Two of these arms, side by side, trail a floor scrubber's squeegee from a cross pivot, and let it rise by 11°. With the pivot as datum, which takes a plastic bush 14 mm outside with a 6.5 mm body, the arm ends on a flat carrier plate whose top is 58 mm lower and which has a 24.3 × 6.3 mm slot centred 207 mm behind; on the way it must pass over a plate 18 mm below the pivot that ends 74 mm behind it, over springs whose tops are 53 mm below, and through an opening 156 mm behind whose top is 26 mm above the pivot. A snag at floor level, 126 mm below the pivot, pulls each arm with 310 N; the squeegee is raised before reversing, the place is wet, and 3,000 arms are needed yearly.

The neighbours dictate a cranked path: high over the plate, then low to the carrier. Cut from flat plate, that path costs nothing extra, so the arm is laser-cut from 6 mm S235, welded to the carrier and then zinc-plated.

Its underside runs 14 mm below the pivot, which clears the plate by 4 mm, then drops to 48 mm below, 5 mm above the springs. A tab 24 mm long enters the carrier's slot and locates the arm for welding.

The back edge is 22 mm below the pivot where it passes the opening. Raised by 11° it comes to about 8 mm above the pivot, still 18 mm under the opening's top.

The slimmest part is 26 mm high. Its middle is 91 mm above the floor, so the snag bends it with 310 × 91 = 28,200 N mm. Over 6 × 26² / 6 = 676 mm³ that is 42 MPa.

The model, in build123d:

```python
"""Squeegee arm, drawn in side view: x runs rearward from the machine's main axle and y up from the floor, so the pivot is at (227, 126). It reaches over the plate and the springs, its back passes through the opening, and a tab locates it in the carrier"""

import math
from build123d import *

def sin(degrees):
    return math.sin(math.radians(degrees))


def tan(degrees):
    return math.tan(math.radians(degrees))


PLATE = 6
BACK_X = 383
BUSH_D = 14
BOSS_Z = 62
TRAIL_X = 227
TRAIL_Z = 126
CARRIER_Z = BOSS_Z + PLATE
ARM_FOOT = (410, 458)
ARM_TAB = (422, 446)
ARM_BACK_Z = 104
TAB_X = 301


def outline(*corners):
    """A flat face through corners (u, v) or (u, v, radius)."""
    if sum(a[0] * b[1] - a[1] * b[0] for a, b in zip(corners, (*corners[1:], corners[0]))) < 0:
        corners = corners[::-1]
    points, edges, ends = [Vector(*c[:2]) for c in corners], [], []
    for k, (corner, p) in enumerate(zip(corners, points)):
        a, b = (points[k - 1] - p).normalized(), (points[(k + 1) % len(points)] - p).normalized()
        r, half = corner[2] if len(corner) > 2 else 0, a.get_angle(b) / 2
        ends.append((p + a * (r / tan(half)), p + b * (r / tan(half)), p + (a + b).normalized() * (r / sin(half) - r) if r else None))
    for k, (start, end, middle) in enumerate(ends):
        if (start - ends[k - 1][1]).length > 1e-6:
            edges.append(Edge.make_line(ends[k - 1][1], start))
        if middle is not None:
            edges.append(Edge.make_three_point_arc(start, middle, end))
    return Face(Wire(edges))


def flat_bar(shape, holes):
    with BuildPart() as bar:
        with BuildSketch():
            add(shape)
            for point, d in holes:
                with Locations(point):
                    Circle(d / 2, mode=Mode.SUBTRACT)
        extrude(amount=PLATE)
    return bar.part


(toe, heel), high, low, belly = ARM_FOOT, TRAIL_Z + 14, TRAIL_Z - 14, CARRIER_Z + 10
tab = [(ARM_TAB[0], CARRIER_Z), (ARM_TAB[0], BOSS_Z + 1), (ARM_TAB[1], BOSS_Z + 1), (ARM_TAB[1], CARRIER_Z)]
shape = outline((TRAIL_X - 14, high, 13), (TRAIL_X - 14, low, 13), (TAB_X + 11, low, 10), (TAB_X + 38, belly, 12), (toe, belly, 6), (toe, CARRIER_Z), *tab,
                (heel, CARRIER_Z), (heel - 4, belly + 8, 10), (toe + 20, ARM_BACK_Z, 20), (BACK_X - 12, ARM_BACK_Z, 20), (TAB_X + 16, high, 50))

result = flat_bar(shape, [((TRAIL_X, TRAIL_Z), BUSH_D)])
```
